This plate closes the left end of a flail mower's head and carries one rotor bearing, whose four M14 bolts stand on a 102 mm square round the rotor axis; the rotor's 45 mm stubs reach out past both ends of the head, so it can only enter from below, and a separate cover will shut any opening left for it. Rearward and up from that axis, the skid's M14 bolts are at (-42, -171) and (58, -171), the push bar's M10 bolts at (-50, 210) and (-3, 214), a 50 mm square cross tube is centred at (273, 37), and the head's shell has its outer face at 239 up, 315 forward and 248 rearward, with the skid's sole at 207 down. A lost flail loads the bearing with 5 kN at 2,795 rpm, stones strike the inside, and 200 plates are needed a year.

One flat plate can hold bearing, skid, push bar, shell and cross tube in their right places, because the laser cuts its outline and bolt holes in one setting. It is 5 mm S235, brushed by hand, welded to the shell and powder coated.

A 56 mm slot runs from the rotor axis out through the lower edge. It lets the 45 mm stub pass with 5.5 mm each side, so the finished rotor is lifted straight in and the bearing bolted over the slot's end. At 5 kN each of the four bolts presses on its hole with 5,000 / 4 / (14 × 5) = 18 MPa.

The outline stands about 10 mm proud of the shell, which leaves a ledge for the fillet weld. The lower edge stops 9 mm above the skid's sole. Three short slots are cut as well. Every round hole takes a bolt, because an open one of 8 mm would let smaller stones fly out sideways, at up to the speed of the flails' tips 188 mm from the axis: 0.188 × 2,795 × 2π / 60 = 55 m/s.

CAD program (build123d, mm):

```python
"""Left side plate."""

import math
from build123d import *

SIDE_T = 5
SIDE = [(-325, -67, 3), (-303, -67), (-225, -67, 95), (-141, -198, 104), (133, -198, 10), (196, -125, 6), (300, -119, 25), (328, -105, 20), (328, 100, 6),
        (265, 101, 4), (259, 149, 8), (110, 250, 8), (-104, 250, 30), (-287, 112, 6), (-324, -24, 8)]
SIDE_SLOTS = [(-190, 172, 37), (175, 190, -34), (246, 74, 90)]
ROTOR_SLOT = 56
SKID_BOLTS = [(-42, -171), (58, -171)]
BAR_AT = (-175, 215)
BAR_LEAN = 5
BAR_BOLTS = [(124, -16), (171, -16)]
UCF208 = dict(bore=40, square=130, bolts=102, hole=16, flange=15, high=36, boss=100, ring=53, wide=49, set=8, screw=44, web=57)
CLEAR = {3: 3.4, 4: 4.5, 6: 6.6, 8: 9, 10: 11, 12: 13, 14: 15}
CUT = Mode.SUBTRACT


def polar(r, angle, centre=(0, 0)):
    return centre[0] + r * math.cos(math.radians(angle)), centre[1] + r * math.sin(math.radians(angle))


def heading(a, b):
    return math.degrees(math.atan2(b[1] - a[1], b[0] - a[0]))


def turn_at(a, b, c):
    return (heading(b, c) - heading(a, b) + 180) % 360 - 180


def corners4(x, y):
    return sorted({(i * x, j * y) for i in (1, -1) for j in (1, -1)})


def outline(corners):
    """A face through corners (x, y), or (x, y, radius) where one is rounded."""
    runs, edges = [], []
    for a, b, c in zip([corners[-1], *corners], corners, [*corners[1:], corners[0]]):
        turn, r = turn_at(a, b, c), b[2] if len(b) > 2 else 0
        back = r * math.tan(math.radians(abs(turn) / 2))
        bulge = r / math.cos(math.radians(turn / 2)) - r
        runs.append((polar(-back, heading(a, b), b), polar(bulge, heading(a, b) + turn / 2 + math.copysign(90, turn), b), polar(back, heading(b, c), b)))
    for run, following in zip(runs, [*runs[1:], runs[0]]):
        if math.dist(run[0], run[2]) > 1e-6:
            edges.append(Edge.make_three_point_arc(*run))
        if math.dist(run[2], following[0]) > 1e-6:
            edges.append(Edge.make_line(run[2], following[0]))
    face = Face(Wire(edges))
    return face if face.normal_at().Z > 0 else -face


BAR_PLACE = Pos(*BAR_AT) * Rot(0, 0, BAR_LEAN)
LEG_BOLTS = [tuple((BAR_PLACE * Pos(*bolt)).position)[:2] for bolt in BAR_BOLTS]
ROTOR_BOLTS = corners4(UCF208["bolts"] / 2, UCF208["bolts"] / 2)


def side_plate_holes():
    with BuildSketch() as holes:
        with Locations((0, -150)):
            SlotCenterToCenter(300, ROTOR_SLOT, rotation=90)  # the rotor goes in from below
        with Locations(*ROTOR_BOLTS, *SKID_BOLTS):
            Circle(CLEAR[14] / 2)
        with Locations(*LEG_BOLTS):
            Circle(CLEAR[10] / 2)
    return holes.sketch


with BuildPart() as plate:
    with BuildSketch():
        add(outline(SIDE))
        add(side_plate_holes(), mode=CUT)
        with Locations(*(Location((x, y), angle) for x, y, angle in SIDE_SLOTS)):
            SlotOverall(18, SIDE_T, mode=CUT)
    extrude(amount=SIDE_T)

result = plate.part
```
